The landing gear of a drone is made of 20 mm tubes with 1 mm walls, which meet at right angles. Each joint is closed round the tubes from both sides by two identical pieces; design that piece.

- Datum: where the tubes' axes cross. One tube runs through; the other ends square, 10 mm from the through tube's axis.
- Each tube has a 4.2 mm hole through both walls, square to the plane of the two axes. In the through tube it lies at the datum, in the other 20 mm from it.
- On each leg two of these joints stand 50 mm apart, datum to datum, in one plane. The leg ends in the lower one and runs through the upper one.
- A hard landing pulls the ending tube out with up to 150 N.
- The joint is fitted last, over tubes already in place, and comes apart for repairs.
- Mud, water and crop chemicals.
- 10,000 pieces a year.

At 10,000 a year, one moulded shape that serves as both halves needs a single cavity form. PA6-GF30 stands the wet and holds a thread-forming screw.

On one side of the branch is a 3.8 mm clearance hole, on the other a boss with a 2.8 mm pilot hole. Turn the second piece over and each hole faces a boss, so two screws close the joint with no nuts.

The walls are 2.5 mm. The bore is 19.95 mm and the halves stop 1 mm apart, so the screws squeeze the tubes. Friction alone is not trusted: two pegs, 4 mm across and 1.8 high, enter the tubes' holes. The branch's pull is shared by one peg from each half. That is 75 N on 12.6 mm², or 6 MPa.

The piece is 28 mm long on the through tube and reaches 29 mm along the branch. A 3 mm web ties the screw places to both barrels.

Two sizes follow from the leg and the mould. On a leg, the mouth of a 30 mm branch on the lower joint would run 0.2 mm into the upper joint's web; 29 mm leaves 0.6 mm between them. The ends of the through tube's barrel stand 12 mm high and would drag in the mould if they were upright; each leans in by 1°, which is 0.2 mm at the top.

The model, in FreeCAD:

```python
"""Tee half. Two alike make a tee: each one's screw forms its thread in the other's boss."""

import math

import FreeCAD as App
import Part
from FreeCAD import Vector

DRAFT = 1.0
LEG_D = 20
TEE_WALL, TEE_HALF, TEE_BRANCH, TEE_SCREW, TEE_SLIT, TEE_WEB, TEE_BOSS_H = 2.5, 14, 29, 17.5, 0.5, 3, 9.5
TEE_BORE, TEE_CLEAR, TEE_PILOT = LEG_D - 0.05, 3.8, 2.8
PEG_D = 4
PEG_H = 1.8
BRANCH_PEG = 10


def tee_tubes(radius, extra=0):
    """The through tube along X and the branch along Y."""
    through = Part.makeCylinder(radius, 2 * (TEE_HALF + extra))
    through.Placement = App.Placement(Vector(-TEE_HALF - extra, 0, 0), App.Rotation(Vector(0, 1, 0), 90))
    branch = Part.makeCylinder(radius - (0 if extra else 0.1), TEE_BRANCH + extra)
    branch.Placement = App.Placement(Vector(0, LEG_D / 2 - 4 if extra else 0, 0), App.Rotation(Vector(1, 0, 0), -90))
    return through.fuse(branch)


def rectangle(inset, z):
    """The outline around both barrels, drawn in by inset, at height z."""
    x = TEE_HALF - inset
    y0, y1 = TEE_BRANCH - 60 + inset, TEE_BRANCH - inset
    return Part.makePolygon([Vector(-x, y0, z), Vector(x, y0, z), Vector(x, y1, z), Vector(-x, y1, z), Vector(-x, y0, z)])


outer = LEG_D / 2 + TEE_WALL
half = tee_tubes(outer)

# the slit, and draft on the ends of both barrels
inset = outer * math.tan(math.radians(DRAFT))
half = half.common(Part.makeLoft([rectangle(0, TEE_SLIT), rectangle(inset, TEE_SLIT + outer)], True, True))

points = [(-TEE_HALF + 1, 2), (TEE_HALF - 1, 2), (TEE_SCREW + 7, TEE_SCREW + 1), (outer - 1, TEE_BRANCH - 1), (1 - outer, TEE_BRANCH - 1), (-TEE_SCREW - 7, TEE_SCREW + 1)]
outline = Part.makePolygon([Vector(x, y, TEE_SLIT) for x, y in points + points[:1]])
web = Part.Face(outline).extrude(Vector(0, 0, TEE_WEB))
web = web.makeFillet(5, [e for e in web.Edges if all(abs(v.X) > TEE_SCREW for v in e.Vertexes)])

boss = Part.makeCone(3.8, 3.6, TEE_BOSS_H, Vector(-TEE_SCREW, TEE_SCREW, TEE_SLIT))
half = half.multiFuse([web, boss]).removeSplitter()
half = half.cut(tee_tubes(TEE_BORE / 2, 8))

pegs = [Part.makeCone(PEG_D / 2 - 0.1, PEG_D / 2, PEG_H + 0.2, Vector(0, y, TEE_BORE / 2 - PEG_H)) for y in (0, LEG_D / 2 + BRANCH_PEG)]
half = half.multiFuse(pegs)

half = half.cut(Part.makeCylinder(TEE_CLEAR / 2, outer, Vector(TEE_SCREW, TEE_SCREW, 0)))
half = half.cut(Part.makeCylinder(TEE_PILOT / 2, outer, Vector(-TEE_SCREW, TEE_SCREW, 0)))

result = half.removeSplitter()
Part.show(result)
```
